Design the fixed pin on which a belt idler turns, low down in a mobile robot.

The pin stands upright on a 6 mm steel plate. The plate has a hole for an M8 screw, countersunk from below, where nothing may stand out. The idler is a 62 mm roller on two sealed ball bearings 6203 (17 x 40 x 12 mm) with a 3 mm spacer between their inner rings. The middle of this stack must be 16.5 mm above the plate, level with the belt. The roller is as long as the stack and must turn freely over the plate.

At the lift's current limit the belt pulls the roller sideways with up to 2.3 kN. The inner rings have to be clamped, from above, under a washer of 21 mm outside diameter. The pin must be removable with hand tools. Two per robot, 400 a year.

The pin is a short cantilever, so it gets a broad foot and a steel with some strength: C45, turned from bar and blackened.

Half of the 27 mm bearing stack below the belt's middle leaves 3 mm for the foot. Its lower 2 mm are 32 mm wide, to stand firmly on the plate. The top 1 mm is only 23 mm wide, so it touches the inner ring and leaves seal and roller free.

The seat is 16.98 mm in diameter. At its root the load bends it with 2.3 kN x 13.5 mm = 31 N m. With the thread inside, that is about 68 MPa, low for C45.

A hole runs right through and is tapped M8 from both ends, 16 mm deep below and 10 mm above. The countersunk screw from below centres the pin and draws its foot down. The pin ends 0.5 mm below the upper bearing's face, so that the top screw's washer clamps the rings and not the pin.

CAD program (FreeCAD, mm):

```python
"""Idler pin. A countersunk screw from under the base plate centres it and draws its foot down."""

import FreeCAD as App
import Part
from FreeCAD import Vector

IDLER_BEARING = (17, 40, 12)
IDLER_FOOT = 3
IDLER_GAP = 3
IDLER_PIN_L, IDLER_PIN_TAPS = IDLER_FOOT + 2 * IDLER_BEARING[2] + IDLER_GAP - 0.5, (16, 10)
PITCH = {3: 0.5, 4: 0.7, 5: 0.8, 6: 1, 8: 1.25, 10: 1.5, 12: 1.75, 16: 2}
UP = Vector(0, 0, 1)
DOWN = Vector(0, 0, -1)


def section(steps):
    """Half section of a turned piece, from corners (diameter, height) or (diameter, height, chamfer)."""
    corners = [Vector(d / 2, 0, z) for d, z, *_ in steps]
    points = []
    for i, (d, z, *size) in enumerate(steps):
        corner = corners[i]
        if size:
            for other in (corners[i - 1], corners[(i + 1) % len(corners)]):
                points.append(corner + (other - corner).normalize() * size[0])
        else:
            points.append(corner)
    return Part.Face(Part.makePolygon(points + points[:1]))


def drill(shape, place, direction, d, depth):
    return shape.cut(Part.makeCylinder(d / 2, depth, place, direction))


seat, core = IDLER_BEARING[0] - 0.02, round(8 - PITCH[8], 1)
profile = section([(core, 0), (32, 0), (32, IDLER_FOOT - 1), (23, IDLER_FOOT - 1), (23, IDLER_FOOT), (seat, IDLER_FOOT), (seat, IDLER_PIN_L, 0.5), (core, IDLER_PIN_L)])
part = profile.revolve(Vector(0, 0, 0), Vector(0, 0, 1), 360)
part = drill(part, Vector(0, 0, 0), UP, 8, IDLER_PIN_TAPS[0])
part = drill(part, Vector(0, 0, IDLER_PIN_L), DOWN, 8, IDLER_PIN_TAPS[1])

result = part
Part.show(result)
```
